In our dial gauge a link pulls on the slotted tail of a toothed sector. The distance from the sector's pivot to the link sets the gauge's span, and this part is the link's adjustable pivot.

The link is 0.6 mm thick with a 3.5 mm hole and must swing freely, held to the sector's front face. The sector is 1 mm thick; its slot is 2.1 mm wide and 6.6 long, with 0.5 mm corner radii. From behind come a 0.5 mm washer and an M2 nut 1.6 mm high. The dial leaves 6 mm in front of the sector.

To set span, a worker loosens the nut from behind, slides the pivot up to 2 mm either way and tightens again. The dial hides the front, so no tool reaches it there. The link's pull is about 0.13 N. Dry air; 200,000 a year.

With no tool in front, the part itself must refuse to turn. I give it a 2 mm square neck that slides in the slot. The neck is 0.7 mm long, shorter than the sector's thickness, so the nut clamps the sector and not the neck's end.

Above it a 3.42 mm shoulder, 0.8 mm high, carries the link with 0.08 mm of play across and 0.2 mm along. The shoulder also bears on both sides of the slot when the nut is tight. A 5 mm head keeps the link on; head and shoulder together stand 2 mm high, well clear of the dial.

The M2 shank is 3.5 mm long: sector, washer and nut take 3.1. These steps suit cold heading in brass wire, the square being formed in the same die, and the thread is then rolled.

CAD program (FreeCAD, mm):

```python
"""Span screw. The link swings on its shoulder. Its square neck slides in the sector's slot, so a nut driver from behind sets the span."""

import FreeCAD as App
import Part
from FreeCAD import Vector

HEAD_R = 0.3  # on the edge of a cold-formed head
SHOULDER = (3.42, 0.8)
STUD_HEAD = (5, 1.2)
STUD_D = 2
STUD_L = 3.5
STUD_NECK = 0.7


def rod(diameter, length, z=0):
    """A round feature on the Z axis of the piece being built, from z upward."""
    return Part.makeCylinder(diameter / 2, length, Vector(0, 0, z))


screw = rod(*SHOULDER).fuse(rod(*STUD_HEAD, SHOULDER[1])).removeSplitter()
top = SHOULDER[1] + STUD_HEAD[1]
rim = [e for e in screw.Edges if abs(e.CenterOfMass.z - top) < 1e-5]
screw = screw.makeFillet(HEAD_R, rim)
screw = screw.fuse(rod(STUD_D, STUD_L, -STUD_L)).removeSplitter()
neck = Part.makeBox(STUD_D, STUD_D, STUD_NECK, Vector(-STUD_D / 2, -STUD_D / 2, -STUD_NECK))
screw = screw.fuse(neck).removeSplitter()

result = screw
Part.show(result)
```
